Cover the front and sides of a pipetting robot's moving head; 100 a year. Datum: rear face x = 0, left outer face y = 0, lower rim z = 0.

- The mechanism, its leads and its tray reach x = 137, y = 3.5 to 277, z = 324, but leave both upright front corners free for a 25 mm outside radius. Hoses loop out above it.
- The back panel's side flanges, 276 mm apart outside, start at y = 2. M4 screws enter them at x = 10: left at z = 28, 166, 304; right at z = 64, 184, 304.
- A fixed arm runs through the head and out of the front: y = 87 to 105, z = 107 to 178. Parts on it reach y = 106 from z = 110, and y = 119 from z = 128 to 176.
- A plate lid, 128 mm long in y, is carried at z = 14 and below, centred on y = 236.5.
- A 6 mm lamp sits in front at y = 62, z = 21.
- Eleven vent hoods, 19 x 15 mm, fill the left wall at x = 40, from z = 20.5 at 27.6 pitch. They stand on a strip that is glued inside the cover and comes off with it.

The cover must come off with the arm in place. Alcohol wiping.

The arm's free end points forward, so the cover is a U that slides off that way, along the arm. It is 280 mm wide, 140 deep and 330 high, open behind, below and above, where the hoses move.

One 2 mm aluminium sheet makes it. All openings are cut flat by laser, then the two front corners are rolled to 25 mm outside, which stiffens the walls and leaves no sharp corner. Paint takes the wiping.

The six screw slots are open at the rear edge, so screws are loosened, not removed. Their heights differ from left to right because the right wall starts higher: beyond y = 171 the rim steps up to z = 36, which clears the carried lid.

The front opening follows the arm's outline in two steps. It keeps 2 to 3 mm round the arm and 1 mm beside and below the widest part, so the head must be set square. Eleven arched openings in the left wall let the vent hoods through, and a 6.3 mm hole takes the lamp.

CAD program (build123d, mm):

```python
"""Head cover, in the machine's coordinates: the brief's datum lies at (164, 88, 263), and the axes point the same way."""

from build123d import *

X = (1, 0, 0)
Y = (0, 1, 0)
Z = (0, 0, 1)
NX = (-1, 0, 0)
CUT = Mode.SUBTRACT


class Span:
    """A box given by its six faces."""

    def __init__(self, x0, x1, y0, y1, z0, z1):
        self.x0, self.x1, self.y0, self.y1, self.z0, self.z1 = x0, x1, y0, y1, z0, z1
        self.xm, self.ym, self.zm = (x0 + x1) / 2, (y0 + y1) / 2, (z0 + z1) / 2
        self.dx, self.dy, self.dz = x1 - x0, y1 - y0, z1 - z0

    def but(self, **faces):
        return Span(*(faces.get(k, getattr(self, k)) for k in ("x0", "x1", "y0", "y1", "z0", "z1")))


def row(middle, pitch, count):
    return [middle + (k - (count - 1) / 2) * pitch for k in range(count)]


def aim(at, z, x=None):
    return Location(Plane(at, x_dir=x, z_dir=z))


CLEAR = {2.5: 2.9, 3: 3.4, 4: 4.5, 5: 5.5, 6: 6.6}
ARM = Span(87, 541, 175, 193, 370, 441)
HEAD, COVER_T, COVER_R, STEP_Y, STEP_Z = Span(164, 304, 88, 368, 263, 593), 2, 25, 259, 299
Y_RAIL_Z = 415
HOOD_X = 204
HOOD_ZS = row(421.5, 27.6, 11)
HOOD_W = 19
HOOD_H = 15
COVER_SCREW_X, COVER_SCREW_ZS = 174, ((291, 429, 567), (327, 447, 567))
LAMP_AT, LAMP_D = (HEAD.x1, 150, 284), 6


def plane(along, at):
    return {X: Plane.YZ.offset(at), Y: Plane.XZ.offset(-at), Z: Plane.XY.offset(at)}[along]


def prism(corners, along, lo, hi, mode=Mode.ADD):
    """Extrudes an outline; a corner's third number is its radius."""
    points = [c[:2] for c in corners]
    turning = sum(a[0] * b[1] - a[1] * b[0] for a, b in zip(points, points[1:] + points[:1]))
    with BuildSketch(plane(along, lo)) as outline:
        Polygon(*(points if turning > 0 else points[::-1]), align=None)
        for u, v, r in (c for c in corners if len(c) > 2 and c[2]):
            fillet(outline.vertices().sort_by_distance((u, v, 0))[0], r)
    extrude(outline.sketch, hi - lo, dir=along, mode=mode)


def slots(places, length, width, along, lo, hi, turn=0):
    with BuildSketch(plane(along, lo)) as outline:
        with Locations(*places):
            SlotOverall(length, width, rotation=turn)
    extrude(outline.sketch, hi - lo, dir=along, mode=CUT)


def fold(line, t, r, along, lo, hi):
    """Sheet of thickness t to the right of the line, bent at each corner with the inner radius r."""
    ways = [(Vector(*b) - Vector(*a)).normalized() for a, b in zip(line, line[1:])]
    near, far = [], []
    for p, a, b in zip(line, [ways[0], *ways], [*ways, ways[-1]]):
        turn = a.cross(b).Z
        q = Vector(*p) + Vector(a.Y + b.Y, -a.X - b.X) * (t / (1 + a.dot(b)))
        near.append((*p, 0 if abs(turn) < 1e-9 else r + t * (turn < 0)))
        far.append((q.X, q.Y, 0 if abs(turn) < 1e-9 else r + t * (turn > 0)))
    prism(near + far[::-1], along, lo, hi)


def pegs(points, way, d, length, mode=Mode.ADD):
    with Locations(*[aim(p, way) for p in points]):
        Cylinder(d / 2, length, align=(Align.CENTER, Align.CENTER, Align.MIN), mode=mode)


def bore(points, way, d, depth):
    pegs(points, way, d, depth, CUT)


def hood_opening(grow):
    half = HOOD_W / 2 + 1.4 * grow
    with BuildSketch() as outline:
        with BuildLine():
            Bezier((-half, -grow), (0, 2 * HOOD_H + 3 * grow), (half, -grow))
            Line((half, -grow), (-half, -grow))
        make_face()
    return [plane(Y, HEAD.y0) * Pos(HOOD_X, z) * outline.sketch for z in HOOD_ZS]


h = HEAD
with BuildPart() as p:
    fold([(h.x0, h.y1), (h.x1, h.y1), (h.x1, h.y0), (h.x0, h.y0)], COVER_T, COVER_R - COVER_T, Z, h.z0, h.z1)
    prism([(STEP_Y - 8, h.z0 - 1), (STEP_Y - 8, h.z0), (STEP_Y, h.z0, 4), (STEP_Y, STEP_Z, 4), (h.y1 + 1, STEP_Z), (h.y1 + 1, h.z0 - 1)], X, h.x0 - 1, h.x1 + 1, CUT)
    left, right, low, step, high = ARM.y0 - 2, ARM.y1 + 15, ARM.z0 - 3, Y_RAIL_Z - 25, ARM.z1 + 3
    prism([(left, low, 1), (ARM.y1 + 3, low, 1), (ARM.y1 + 3, step, 1), (right, step, 1), (right, high, 1), (left, high, 1)], X, h.xm, h.x1, CUT)
    bore([LAMP_AT], NX, LAMP_D + 0.3, COVER_T)
    for opening in hood_opening(1.1):
        extrude(opening, COVER_T, dir=Y, mode=CUT)
    for zs, y in zip(COVER_SCREW_ZS, (h.y0, h.y1 - COVER_T)):  # it slides off forward under the loosened screws
        slots([(h.x0, z) for z in zs], 2 * (COVER_SCREW_X - h.x0) + CLEAR[4], CLEAR[4], Y, y, y + COVER_T)

result = p.part
```
